Sample tubes are heated in a removable block that stands by its weight on a flat hot plate. Design the block, 4,000 a year.

It drops into a bay 126 x 78 mm at the mouth and 125.4 x 77.4 mm at the floor, with 1.7 mm corners, and needs at least 0.5 mm of play a side, hot or cold. The case top is 39 mm above the plate; the block must not stand above it.

It takes at least 24 tubes of 1.5 ml. Their wells are 10.9 to 11.2 mm across and 31 to 35 mm deep, with the foot tapering at 11° a side from 13.5 mm down. A reference thermometer just under 6 mm thick must fit while all tubes are in. A lifting tool with an M6 tip, 9 mm long, carries the block, so keep the pull near the middle and the weight under 15 N.

It works at up to 130 °C and is washed with ethanol.

Even heat and low weight point to aluminium. I mill it from 6061 bar, which gives the flat underside that a dry contact needs, and anodise it for washing.

At 124 x 76 x 38 mm the block has about 0.7 mm of play a side at the bay's floor. Heating by 110 K lengthens it by 0.3 mm, so it stays free. Seven rows of four wells at 18 mm pitch fit: 28 tubes, with 7 mm of metal between wells, 2.5 mm at the ends and 7 mm below. The wells are 11 mm across and 31 mm deep, and follow the tube's cone so that the liquid at the tip is heated too.

A lifting hole in the exact centre would leave 0.5 mm to its neighbours. It sits 9 mm to one side, between four wells, with 4.2 mm of wall below the countersink. The thermometer's hole lies between the next four. The block weighs 0.80 kg, about 8 N.

The model, in CadQuery:

```python
"""Block."""

import math
import cadquery as cq

BLOCK_L, BLOCK_W, BLOCK_R, BLOCK_EDGE = 124, 76, 1.5, 0.5
BLOCK_H = 38
BORE_D, BORE_PITCH, BORE_COUNT = 11, 18, (7, 4)  # tube 1.5 hole
BORE_STRAIGHT, BORE_CONE, BORE_BLEND, BORE_TIP_D, BORE_DEPTH = 13.5, 11, 3, 5, 31  # the foot follows the tube's cone
LIFT_HOLE, GAUGE_HOLE, GAUGE_D = (-9, 0), (-27, 0), 6
LIFT_THREAD, LIFT_DRILL, GAUGE_DEPTH = 12, 16, 28
CONE = math.radians(BORE_CONE)
BLEND_DEPTH = BORE_STRAIGHT + (BORE_D / 2 - BORE_BLEND / math.cos(CONE)) / math.tan(CONE)

r, tip = BORE_D / 2, BORE_TIP_D / 2
touch = (BORE_BLEND * math.cos(CONE), -BLEND_DEPTH - BORE_BLEND * math.sin(CONE))
neck = (tip, -BLEND_DEPTH - math.sqrt(BORE_BLEND ** 2 - tip ** 2))
mid_angle = (CONE + math.acos(tip / BORE_BLEND)) / 2
middle = (BORE_BLEND * math.cos(mid_angle), -BLEND_DEPTH - BORE_BLEND * math.sin(mid_angle))
bore = (
    cq.Workplane("XZ")
    .moveTo(0, 0)
    .lineTo(r + BLOCK_EDGE, 0)
    .lineTo(r, -BLOCK_EDGE)
    .lineTo(r, -BORE_STRAIGHT)
    .lineTo(*touch)
    .threePointArc(middle, neck)
    .lineTo(tip, tip * math.tan(math.radians(20)) - BORE_DEPTH)
    .lineTo(0, -BORE_DEPTH)
    .close()
    .revolve(360, (0, 0), (0, 1))
)
block = (
    cq.Workplane("XY")
    .box(BLOCK_L, BLOCK_W, BLOCK_H, centered=(True, True, False))
    .edges("|Z")
    .fillet(BLOCK_R)
    .faces("|Z")
    .edges()
    .chamfer(BLOCK_EDGE)
    .faces(">Z")
    .workplane(origin=(0, 0, BLOCK_H))
    .rarray(BORE_PITCH, BORE_PITCH, *BORE_COUNT)
    .eachpoint(lambda loc: bore.val().moved(loc), combine="cut")
    .pushPoints([LIFT_HOLE])
    .cskHole(6, 6 + 2 * BLOCK_EDGE, 90, LIFT_THREAD)  # M6
    .pushPoints([LIFT_HOLE])
    .hole(5, LIFT_DRILL)
    .pushPoints([GAUGE_HOLE])
    .hole(GAUGE_D, GAUGE_DEPTH)  # for a reference thermometer
)

result = block
```
